When the magnet rotor is built, twelve loose magnets must end up evenly spaced and flush at the front. I'd like one small part that does this and then stays in.

Take the flush front plane as zero, forward positive. The steel carrier's rim ends there, 67.92 mm outside and 60 mm inside. Each magnet is an arc between radii of 34 and 40 mm, 15 mm wide, every 30°. The magnets are skewed: their sides shift by 6.8 mm round the rotor over their 30 mm length. A thin sleeve goes over them later, from the rear, and nothing may stand out beyond 40 mm radius. Fixed ribs begin about 8 mm ahead.

The magnets are not yet magnetised when they are laid on. The finished rotor reaches 1,800 rpm and runs warm, in damp air. 2,000 a year.

The part is a flat ring with pegs. The ring is 2 mm thick, 80 mm outside and 64 mm inside, so it lies on the carrier's rim and stops all twelve magnets at the same plane without standing out under the sleeve.

Twelve pegs, 2.4 mm thick and 3 mm long, reach back between the magnets. Their inner sides lie at radius 34, against the carrier's 33.96, so they also centre the ring. With that 0.04 mm of play they don't grip, so the ring is glued to the carrier's rim, which keeps it in and off the ribs. Because the magnets are skewed, the space between them wanders sideways along a peg. At 2.4 mm the peg comes within 0.1 mm of one magnet at its root and of the other at its tip, and so sets the spacing. Its tip is rounded by 0.3 mm to find the gap.

Glass-filled PBT is not magnetic and stays stiff when warm. With all pegs on one side, a simple two-part injection mould is enough.

The model, in build123d:

```python
"""Magnet cage. It lies on the carrier's mouth and stops the magnets' ends; its pegs centre it on the rim and space the magnets."""

from build123d import *

EDGE = 0.3
POLES = 12
MAGNET_D = 80
MAGNET_BORE = 68
CAGE_BORE, CAGE_T, CAGE_PEG_L, CAGE_PEG_D, CAGE_ANGLE = 64, 2, 3, 2.4, 20.2
DOWN = (Align.CENTER, Align.CENTER, Align.MAX)


def ring(outer, inner):
    with BuildSketch() as sketch:
        Circle(outer / 2)
        Circle(inner / 2, mode=Mode.SUBTRACT)
    return sketch.sketch


def tube(outer, inner, length):
    with BuildPart() as part:
        extrude(ring(outer, inner), amount=length)
    return part.part


with BuildPart() as part:
    add(tube(MAGNET_D, CAGE_BORE, CAGE_T))
    with PolarLocations((MAGNET_BORE + CAGE_PEG_D) / 2, POLES, CAGE_ANGLE):
        Cylinder(CAGE_PEG_D / 2, CAGE_PEG_L, align=DOWN)
    fillet(part.edges().group_by(Axis.Z)[0], EDGE)

result = part.part
```
